The rear half of a trainer's display case. Datum: the middle of the rim's lower edge, carried straight back to the plane of the outer back face, whose own edge, before its rounding, lies at Y 2.5; X across, Y up, Z toward the viewer, in mm.

- The front half is 190 wide and 207 high with an arched top that springs from Y 183, and corners of radius 14. It meets this part at Z 18, where a rebate inside its rim, 2.3 deep, leaves 1.4 of wall outside, and takes 2.9 mm tapping screws at X ±79, Y 14, 74 and 172.
- A tilting bracket lies on the back, held by M3 screws at X ±10, Y 31 and 101 into a steel plate inside. The bracket has a 7 mm hole at (0, 101).
- A fixed stop on the tilt pivot, 12 wide, pokes 5 into the case near Y 82 and shifts in it as the case tilts.
- A cable enters through an oval grommet, 12 × 22 upright, at (0, 54).
- A circuit board sits at Z 9 on 2.2 mm screws at X ±45, Y 120 and 160.
- A 50 N push on the stop button acts at (−58, 42).
- A rating label needs a protected place.
- Mould budget €12,000; 200 a year.

The part needs ten bosses and posts, a locating lip and several openings in one shell. Forming a sheet would leave most of these to be glued in. One two-part mould makes them in a shot, and the budget allows it.

The walls are 3 mm ABS with 8° of draft, so the dished shell leaves the mould easily. Six bosses take the case screws from behind. Their heads sink 15 mm deep, so short screws reach the front half. Four small posts carry the board at Z 9. A lip 2 mm high locates the front.

The tilt stop needs a 16 mm wide window, 22 mm tall, to swing in. The push on the button passes from the case through the steel plate to the bracket's screws, and the plastic there is clamped between plate and bracket.

The label lies in a field 0.8 mm deep, which leaves 2.2 mm of wall. The gate is placed between the upper bracket screws, where its mark is little seen and stands free in the bracket's 7 mm hole. All openings face the mould's direction, so no slides are needed.

The part in CadQuery (millimetres):

```python
"""Display back."""

import math
import cadquery as cq

NEAR, FAR = 1, -1  # signs for places on both sides of a middle line
SIDES = (NEAR, FAR)
TILT_PIVOT, TILT_RANGE = (27, 887), 55
STOP_BLOCK = (7.5, 5, 12)  # flat bar: length, thickness, width
DISPLAY_FOOT, DISPLAY_LEAN, DISPLAY_W, DISPLAY_SIDE, DISPLAY_TOP = (-21, 820), 28, 190, 183, 207
DISPLAY_BACK = 18
CASE_WALL = 3
CASE_DRAFT = (8, 6)
CASE_LIP = (1.6, 2)
CASE_SCREWS = [(s * 79, y) for s in SIDES for y in (14, 74, 172)]
LABEL_FIELD = (64, 130, 168)  # half width, from, to
_dx, _dz = TILT_PIVOT[0] - DISPLAY_FOOT[0], TILT_PIVOT[1] - DISPLAY_FOOT[1]
PIVOT_UP = _dx * math.sin(math.radians(DISPLAY_LEAN)) + _dz * math.cos(math.radians(DISPLAY_LEAN))
PIVOT_BACK = _dx * math.cos(math.radians(DISPLAY_LEAN)) - _dz * math.sin(math.radians(DISPLAY_LEAN))
TILT_WINDOW = 2 * (PIVOT_BACK * math.tan(math.radians(TILT_RANGE / 2)) + STOP_BLOCK[1] / 2 / math.cos(math.radians(TILT_RANGE / 2)))
BRACKET_SCREWS, DISPLAY_CABLE = [(s * 10, y) for s in SIDES for y in (31, 101)], (54, 12, 22)  # cable slot: place, width, length
PANEL_BOARD_Y = 140
PANEL_BOARD_HOLES = (90, 40)
PANEL_BOARD_Z = 9


def grid(size, about=(0, 0)):
    return [(about[0] + i * size[0] / 2, about[1] + j * size[1] / 2) for i in SIDES for j in SIDES]


def case_outline(inset=0):
    w = DISPLAY_W / 2
    outline = (
        cq.Workplane("XY")
        .moveTo(-w, DISPLAY_SIDE)
        .lineTo(-w, 0)
        .lineTo(w, 0)
        .lineTo(w, DISPLAY_SIDE)
        .threePointArc((0, DISPLAY_TOP), (-w, DISPLAY_SIDE))
        .close()
        .val()
    )
    outline = outline.fillet2D(14, outline.Vertices())
    return outline.offset2D(-inset)[0] if inset else outline


def back_body(inset):
    """A dished half whose rim lies on z = DISPLAY_BACK, or the room inside it."""
    draft = CASE_DRAFT[0]
    return (
        cq.Workplane("XY")
        .add(case_outline(inset / math.cos(math.radians(draft))))
        .toPending()
        .extrude(DISPLAY_BACK - inset, taper=draft)
        .faces(">Z")
        .edges()
        .fillet(4.5 - inset)
        .mirror("XY", (0, 0, DISPLAY_BACK / 2))
    )


def cones(points, z, bottom, top, height):
    cone = cq.Solid.makeCone(bottom, top, height)
    return (
        cq.Workplane("XY", origin=(0, 0, z))
        .pushPoints(points)
        .eachpoint(lambda loc: cone.moved(loc), True)
    )


PANEL_SCREWS = grid(PANEL_BOARD_HOLES, (0, PANEL_BOARD_Y))

# lip that locates the front
lip = (
    cq.Workplane("XY")
    .add(case_outline(CASE_LIP[0]))
    .add(case_outline(CASE_WALL - 0.1))
    .toPending()
    .extrude(CASE_LIP[1])
    .translate((0, 0, DISPLAY_BACK))
)

# field for the rating label, straight above and bowed below
half, low, high = LABEL_FIELD
label = (
    cq.Workplane("XY", origin=(0, (low + high) / 2, 0))
    .rect(2 * half, high - low)
    .extrude(0.8)
    .edges("|Z and >Y")
    .fillet(4)
    .edges("|Z and <Y")
    .fillet(28)
)

tilt_window = (
    cq.Workplane("XY", origin=(0, PIVOT_UP, 0))
    .rect(STOP_BLOCK[2] + 4, TILT_WINDOW + 5)
    .extrude(CASE_WALL)
    .edges("|Z")
    .fillet(2)
)

result = (
    back_body(0)
    .cut(back_body(CASE_WALL))
    .union(lip)
    .union(cones(CASE_SCREWS, 1, 5.6, 5.3, DISPLAY_BACK - 1))
    .cut(cones(CASE_SCREWS, 0, 3.6, 3.3, DISPLAY_BACK - 3))
    .cut(cq.Workplane("XY").pushPoints(CASE_SCREWS).circle(1.7).extrude(DISPLAY_BACK))
    .union(cones(PANEL_SCREWS, 1, 2.7, 2.5, PANEL_BOARD_Z - 1))
    .cut(cq.Workplane("XY", origin=(0, 0, CASE_WALL)).pushPoints(PANEL_SCREWS).circle(0.9).extrude(PANEL_BOARD_Z))
    .cut(label)
    .cut(cq.Workplane("XY").pushPoints(BRACKET_SCREWS).circle(1.7).extrude(CASE_WALL))
    .cut(
        cq.Workplane("XY")
        .center(0, DISPLAY_CABLE[0])
        .slot2D(DISPLAY_CABLE[2], DISPLAY_CABLE[1], 90)
        .extrude(CASE_WALL)
    )
    .cut(tilt_window)
)
```
